- Closes one side of the wiring case behind the pelvis box of a children's gait trainer, and holds the case's cover.
- Needed: 200 a year, two per machine, left and right.
- Datum: the rear face of the box's back plate, at mid height.
- Back plate: 4.5 mm holes 22 above and below the datum; M4 screws come through from the front and reach 6 behind its face.
- Cover: a U of 1.5 mm sheet, 145 high inside, its rear wall's inner face 77.5 behind the datum face, inside corners of radius 1.5. It has a 4.5 mm hole top and bottom, 46 behind the datum face.
- All these holes lie 4 inward from the cover's side edge.
- Loads: the cover with its junction block and plugs, tugs on the leads, and knocks in transport.
- Wiped with disinfectant; it rises and falls with the box.

All four screws enter this piece through its edges, so the edges need depth for threads while the middle only has to close the case. I mill it from 8 mm 6061-T6 and sink a pocket 6 mm deep, which leaves a 2 mm skin on the outside and a rim at least 11 mm wide.

The screws sit in the middle of the 8 mm, so the piece ends flush with the cover's side edge. M4 holes tapped 8 mm deep take the 6 mm of screw that comes through the back plate.

It is 145 mm high, to fill the cover, and 77.2 mm deep, 0.3 short of the rear wall, so the cover seats on its screws and not on this edge. The rear corners have a radius of 3 mm and clear the sheet's bends.

Top and bottom are alike, so the same piece turned over serves the other side.

The model, in build123d:

```python
"""Case end. x runs to the rear, y up and z outward; the brief's datum is at x = -26, y = 0, and z = 0 is the middle of the thickness."""

from functools import cache
from math import radians, sin, tan
from build123d import *

RECESS_Y = 80
SKIN = 1.5
BOX_HALF = 74
BOX_BACK = -26
FINGER_GAP = 27  # between the rising case and the cabinet; ISO 13854 asks for 25
CASE_REAR = RECESS_Y - FINGER_GAP
CASE_END_T = 8
PITCH = {3: 0.5, 4: 0.7, 5: 0.8, 6: 1, 8: 1.25, 10: 1.5, 12: 1.75}
X, Y, Z = Vector(1, 0, 0), Vector(0, 1, 0), Vector(0, 0, 1)
UP = (Align.CENTER, Align.CENTER, Align.MIN)
CUT = Mode.SUBTRACT


def at(x=0, y=0, z=0, way=Z, along=None):
    return Plane((x, y, z), x_dir=along, z_dir=way).location


def course(points, closed=False):
    """The lines and arcs through the points, with their corners rounded or chamfered."""
    spots, runs = [Vector(*p[:2]) for p in points], []
    for k, p in enumerate(spots):
        r = points[k][2] if len(points[k]) > 2 else 0
        if not r:
            runs.append([p])
            continue
        a, b = (spots[k - 1] - p).normalized(), (spots[(k + 1) % len(spots)] - p).normalized()
        half = radians(a.get_angle(b)) / 2
        crown = [p + (a + b).normalized() * (r / sin(half) - r)] if r > 0 else []
        back = r / tan(half) if r > 0 else -r
        runs.append([p + a * back, *crown, p + b * back])
    edges = []
    for run, after in zip(runs, runs[1:] + [runs[0] if closed else runs[-1][-1:]]):
        if len(run) > 1:
            edges.append(Edge.make_three_point_arc(*run) if len(run) == 3 else Edge.make_line(*run))
        if (after[0] - run[-1]).length > 1e-6:
            edges.append(Edge.make_line(run[-1], after[0]))
    return edges


def outline(points):
    face = Face(Wire(course(points, closed=True)))
    return face if face.normal_at().Z > 0 else -face


def prism(face, plane, start, end, mode=Mode.ADD):
    """Extrudes a face along the axis that is square to the plane, between two coordinates on it."""
    axis = Vector(*map(abs, plane.z_dir))
    extrude(Pos(axis * start) * (plane * face), amount=end - start, dir=axis, mode=mode)


def boss(d, length, way, *spots, mode=Mode.ADD):
    with Locations(*[at(*p, way) for p in spots]):
        Cylinder(d / 2, length, align=UP, mode=mode)


def drill(d, depth, way, *mouths):
    """Holes; the way points out of the metal."""
    boss(d, depth, -way, *mouths, mode=CUT)


def tap(d, depth, way, *mouths):
    """Blind tapped holes, drilled two pitches deeper than their thread."""
    drill(d, depth, way, *mouths)
    drill(d - PITCH[d], depth + 2 * PITCH[d], way, *mouths)


PLATE_HALF = BOX_HALF - SKIN
CASE_BOLTS = (-22, 22)
CASE_SCREW_Y = 20


@cache
def make_case_end():
    rear = CASE_REAR - SKIN - 0.3
    with BuildPart() as p:
        prism(outline([(BOX_BACK, -PLATE_HALF), (rear, -PLATE_HALF, 3), (rear, PLATE_HALF, 3), (BOX_BACK, PLATE_HALF)]), Plane.XY, -CASE_END_T / 2, CASE_END_T / 2)
        with BuildSketch(Plane.XY.offset(-CASE_END_T / 2)), Locations((14, 0)):
            RectangleRounded(52, 118, 10)
        extrude(amount=CASE_END_T - 2, mode=CUT)
        tap(4, 8, -X, *[(BOX_BACK, y, 0) for y in CASE_BOLTS])
        for way in (Y, -Y):
            tap(4, 8, way, X * CASE_SCREW_Y + way * PLATE_HALF)
    return p.part


result = make_case_end()
```
